This part is the lower side member of the open drive bay at the rear of a tracked carrier, and it holds up the bay's rear corner. Measured from its front end, two cross members 50 mm wide rest on it, centred at 25 and 293 mm, and a post 50 mm wide across the machine and 30 mm along it stands at 545 mm; the bay ends at 560 mm. A 12 mm drive plate stands on it from 318 to 530 mm. A 4 mm floor and a rear tube meet its inner side. A welded 3 mm cap closes its front end, and the bay's bolted end plate covers its rear end. If a customer's load sits at the very back, the post brings down 1.5 kN. Mud reaches it from below; 120 a year are needed.

Behind the second cross member the sill is a cantilever, and the post loads it near its tip: 1.5 kN × (545 − 318) mm = 340 N m. A 50 × 40 × 3 mm tube laid flat has a section modulus of about 5,800 mm³, so it sees 58 MPa even before the drive plate, welded along its top, stiffens it. S235 is enough.

The width comes from what stands on it. The post is 50 mm across and so lands on both side walls, and the drive plate finds a flat face with room for a fillet weld on either side. Height is kept to 40 mm because the sill hangs below the cross members, where every millimetre costs ground clearance.

It is sawn square at 560 mm, the full length of the bay, and has no holes. An open channel would be lighter, but would collect mud and twist under the plate.

CAD program (FreeCAD, mm):

```python
"""Sill."""

import FreeCAD as App
import Part
from FreeCAD import Vector

TUBE_W, TUBE_H, WALL, TUBE_R = 50, 40, 3, 4.5  # the sill's width, height, wall and outer corner radius
BAY_X = (240, 800)
BAY_L = BAY_X[1] - BAY_X[0]


def rounded_bar(width, height, length, radius):
    """A bar along X about its middle, with its long edges rounded."""
    bar = Part.makeBox(length, width, height, Vector(-length / 2, -width / 2, -height / 2))
    long_edges = [e for e in bar.Edges if e.BoundBox.XLength > length / 2]
    return bar.makeFillet(radius, long_edges)


def sawn_tube(width, height, length, wall=WALL, radius=TUBE_R):
    """A welded steel hollow section along X about its middle."""
    outside = rounded_bar(width, height, length, radius)
    inside = rounded_bar(width - 2 * wall, height - 2 * wall, length, radius - wall)
    return outside.cut(inside)


result = sawn_tube(TUBE_W, TUBE_H, BAY_L)
Part.show(result)
```
